This part closes the underside of a robot's terminal box against carton dust; it carries no load but its own weight and some cables, and 150 are needed a year. Two ribs, 20 mm thick and 360 mm apart between centres, stand on it and run 207 mm back from the base plate, with M5 threads in their undersides at 47, 107 and 167 mm from that plate. Three M5 screws reach it through the base plate at 0 and ±100 mm from the centre line, a rear panel is screwed to its back edge with M5 at 0, ±90 and ±180 mm, both rows 6 mm below the ribs' undersides, and the motors' tops pass 20 mm below the ribs.

Screws come in from below and from two edges, and that decides the shape. The edge threads lie 6 mm under the ribs, so a 12 mm plate puts them in its middle, with 3.5 mm of metal above and below an M5. It also leaves 8 mm over the motors.

Sheet would be lighter, but has no edge to tap. I mill the part from 6061-T6, 380 x 207 mm, which is flush with the ribs' outer faces, and drill the edge holes in a jig.

Only the rim needs the full thickness. A pocket 7 mm deep from above leaves a 5 mm floor and saves about 1 kg of 2.5. The rim is 22 mm wide: it carries the whole 20 mm foot of each rib, and the edge holes, 14.4 mm deep with run-out, stay blind, so no dust gets in through them. The six rib screws are counterbored from below.

The model, in OpenSCAD:

```openscad
/* Box floor. With the ribs, the base plate and a mounting plate on top it makes the terminal box. Their joints take flange sealant, and no hole in its walls is open to the inside.

Y runs rearward and Z up. The base plate's rear face lies at Y = 63, the ribs' undersides at Z = 110. */

$fn = 96;
eps = 0.01;

SCREW = 5;
PITCH = 0.8;
TAP_DRILL = 4.2;
CLEARANCE = 5.5;
COUNTERBORE = 10;
CORNER_R = 11; // of deep pockets and slots
BASE_FRONT = 33; // the base plate's front face, in Y, and its thickness
BASE_THICK = 30;
BASE_TOP = 210;
MOUNT_REAR = 270;
RIB_X = 180;
RIB_THICK = 20;
RIB_HEIGHT = 100;
FLOOR_THICK = 12;
FLOOR_RIM = 22;
FLOOR_POCKET = 7;
BASE_REAR = BASE_FRONT + BASE_THICK;
RIB_BOTTOM = BASE_TOP - RIB_HEIGHT;
BOX_WIDTH = 2 * RIB_X + RIB_THICK;
FLOOR_UNDER = RIB_BOTTOM - FLOOR_THICK;
FLOOR_MIDDLE = FLOOR_UNDER + FLOOR_THICK / 2;

SINK = SCREW + 0.5;
THREAD_DEPTH = 12;

RIB_BOLTS_Y = [110, 170, 230];
FLOOR_BOLTS_X = [-100, 0, 100];
PANEL_BOLTS_X = [-RIB_X, -90, 0, 90, RIB_X];
RIBS = [RIB_X, -RIB_X];

// Holes have their mouth at the origin and run along +Z.
module counterbored_hole() {
    translate([0, 0, -eps]) {
        cylinder(d = CLEARANCE, h = FLOOR_THICK + 2 * eps);
        cylinder(d = COUNTERBORE, h = SINK + eps);
    }
}

module tapped_hole() {
    translate([0, 0, -eps]) {
        cylinder(d = SCREW, h = THREAD_DEPTH + eps);
        cylinder(d = TAP_DRILL, h = THREAD_DEPTH + 3 * PITCH + eps);
    }
}

module rounded_box(x0, x1, y0, y1, radius) {
    translate([x0 + radius, y0 + radius])
        offset(r = radius)
            square([x1 - x0 - 2 * radius, y1 - y0 - 2 * radius]);
}

module floor_outline() {
    translate([-BOX_WIDTH / 2, BASE_REAR])
        square([BOX_WIDTH, MOUNT_REAR - BASE_REAR]);
}

module floor_pocket() {
    half = BOX_WIDTH / 2 - FLOOR_RIM;
    rounded_box(-half, half, BASE_REAR + FLOOR_RIM, MOUNT_REAR - FLOOR_RIM, CORNER_R);
}

difference() {
    translate([0, 0, FLOOR_UNDER])
        linear_extrude(FLOOR_THICK)
            floor_outline();

    translate([0, 0, RIB_BOTTOM - FLOOR_POCKET])
        linear_extrude(FLOOR_POCKET + eps)
            floor_pocket();

    // rib screws, from below
    for (x = RIBS, y = RIB_BOLTS_Y)
        translate([x, y, FLOOR_UNDER])
            counterbored_hole();

    // edge threads, front and rear
    for (x = FLOOR_BOLTS_X)
        translate([x, BASE_REAR, FLOOR_MIDDLE])
            rotate([-90, 0, 0])
                tapped_hole();
    for (x = PANEL_BOLTS_X)
        translate([x, MOUNT_REAR, FLOOR_MIDDLE])
            rotate([90, 0, 0])
                tapped_hole();
}
```
